A forklift's screen box is built round an upright steel column with 10 mm corners, and this part closes it from below. From the column's centreline and rear face, the column is 200 wide and 100 deep, the box's 2 mm walls have their inner faces 313 to each side and 218 to the rear with 30 mm corners, and the box ends flush with the column's front. It carries a 2.2 kg computer, 150 wide and 170 deep, on one side of the column and a 0.5 kg network switch on the other, each with two M5 threads 70 apart in its base; the screen reaches in to 172 behind the column, and one sealed M20 cable entry is wanted on each side. The yearly number is 150.

With under 3 kg to carry, 2 mm sheet is plenty. I take DC01, as for thin covers in general: it is cheap and welds cleanly to walls of the same thickness. Laser cutting gives the whole shape, with no folds.

The plate fills the box's inside, 626 wide, with its rear corners rounded by 30. A notch lets it grip the column on three sides, so welds there and along the walls hold the box to the column. A notch of exactly 200 with sharp inner corners wouldn't take a tube slightly over size, and would leave openings of about 4 mm at the column's rounded corners. So the notch is 202 wide and 101 deep, with its inner corners rounded by 10; that leaves a gap of 1 mm, and 1.4 at the corners, for the weld to fill.

Computer and switch sit 205 mm to either side. That leaves 30 mm between computer and column, and their screws come up through 5.5 mm holes from below.

The two 20.5 mm gland holes lie 260 out and 130 behind the column's rear face, in the gap between the screen's back and the computer. Cables leave downward, so dust doesn't settle in the entries.

The model, in CadQuery:

```python
"""Box floor, its underside at z = 0. The column's centreline is at x = 0 and its rear face at y = 190; the box's rear lies toward -y."""

import cadquery as cq

CLEAR = {3: 3.4, 4: 4.5, 5: 5.5, 6: 6.6, 8: 9, 10: 11, 12: 13.5, 16: 17.5}
skin_t = 2
column_w = 200
column_d = 100
column_y = 240
column_front = column_y + column_d / 2
notch_gap = 1  # on each of the column's three sides, for the weld to fill
notch_r = 10
box_half = 315
box_back = -30
box_r = 30
computer_at = (205, 180)
switch_at = (-205, 180)
box_screws = (-35, 35)
gland_x = 260
gland_y = 60
gland_hole = 20.5


def both(half):
    """An outline that is symmetric about x = 0, from its right half."""
    return [*half, *((-x, y) for x, y in reversed(half))]


def box_plate():
    half, notch_half = box_half - skin_t, column_w / 2 + notch_gap
    return (
        cq.Workplane("XY")
        .polyline(both([(half, box_back + skin_t), (half, column_front), (notch_half, column_front), (notch_half, column_front - column_d - notch_gap)]))
        .close()
        .extrude(skin_t)
        .edges("|Z and (not <Y) and (not >Y)").fillet(notch_r)  # the notch's inner corners
        .edges("|Z and <Y").fillet(box_r)
    )


bottom = (
    box_plate()
    .faces(">Z").workplane(origin=(0, 0, 0))
    .pushPoints([(x, y + dy) for x, y in (computer_at, switch_at) for dy in box_screws])
    .hole(CLEAR[5])
    .faces(">Z").workplane(origin=(0, 0, 0))
    .pushPoints([(-gland_x, gland_y), (gland_x, gland_y)])
    .hole(gland_hole)
)

result = bottom
```
